A transformer cabinet has a raised rim round a sunken roof. This piece is one side of that rim and supports the roof panel. The datum is the middle of its outer top edge: x outward, y along the rail, z up.

- The front and rear lengths of the rim meet it at y ±304. Each has a 2 mm inner lip with its near face at y ±300, hanging to z -39.
- The roof panel is 1.5 mm thick, with its upper face at z -32 and its edge at x -51. Its M5 screws are at x -62, y ±120. With its fans it weighs under 10 kg.
- A side panel lies against the outer face, with M5 screws at y 0 and ±250, z -30. Its inward flange starts at z -48.
- Both panels come off for service, with access from outside only.
- 600 are needed a year.

Two panels at right angles have to screw to one rail, so its section gives each a flat. It is 2 mm DC01, laser cut, bent three times, and powder coated with the cabinet.

From outside in, there is a 45 mm skirt for the side panel, a 48 mm top, a wall going down, and a 25 mm ledge for the roof. The skirt stops 3 mm above the side panel's flange. The ledge's upper face is at z -33.5, which puts a 1.5 mm panel at -32.

The rail is 608 mm long and fills the space between the other two lengths of rim. Their lips would hit the ledge, so the ledge and the foot of the wall are cut back to y ±299.5, which leaves 0.5 mm.

All five screw holes are 6.4 mm for M5 clinch nuts, so nobody has to hold a nut inside.

CAD program (build123d, mm):

```python
"""Top rail. Side of the rim, with a ledge for the top panel; the origin is on its outer top edge."""

from build123d import *

SKIN = 1.5
SHEET = 2
CLINCH_HOLE = 6.4
WIDTH, DEPTH, HEIGHT = 900, 700, 1000
BORDER = 45
RIM, RECESS = 50, 32
RETURN = RIM - 2 * SHEET  # depth of the corner posts
SIDE_X = WIDTH / 2 - SHEET  # face that carries a side panel
LEDGE = 25
PANEL_SCREW_Z = HEIGHT / 2 - 30
SIDE_SCREWS = (-250, 0, 250)
TOP_SCREW_X, TOP_SCREW_Y = 386, 120
DOWN = (Align.CENTER, Align.CENTER, Align.MAX)


def bent(t, *points):
    """Section of a sheet of thickness t, bent along this middle line."""
    with BuildSketch() as section:
        with BuildLine():
            FilletPolyline(*points, radius=1.5 * t)
        trace(line_width=t)
    return section.sketch


mid, wall, ledge = SHEET / 2, SHEET - RIM, -RECESS - SKIN
with BuildPart() as rail:
    with BuildSketch(Plane.XZ):
        add(bent(SHEET, (-mid, -BORDER), (-mid, -mid), (wall + mid, -mid), (wall + mid, ledge - mid), (wall - LEDGE, ledge - mid)))
    extrude(amount=DEPTH / 2 - RETURN, both=True)
    with Locations((wall, 0, ledge + SHEET)), GridLocations(0, DEPTH - RIM - 1, 1, 2):
        Box(2 * LEDGE, RIM, RIM, align=DOWN, mode=Mode.SUBTRACT)
    with Locations((TOP_SCREW_X - SIDE_X, 0, ledge)), GridLocations(0, 2 * TOP_SCREW_Y, 1, 2):
        Hole(CLINCH_HOLE / 2, SHEET)
    with Locations(Plane.YZ), Locations([(y, PANEL_SCREW_Z - HEIGHT / 2) for y in SIDE_SCREWS]):
        Hole(CLINCH_HOLE / 2, SHEET)

result = rail.part
```
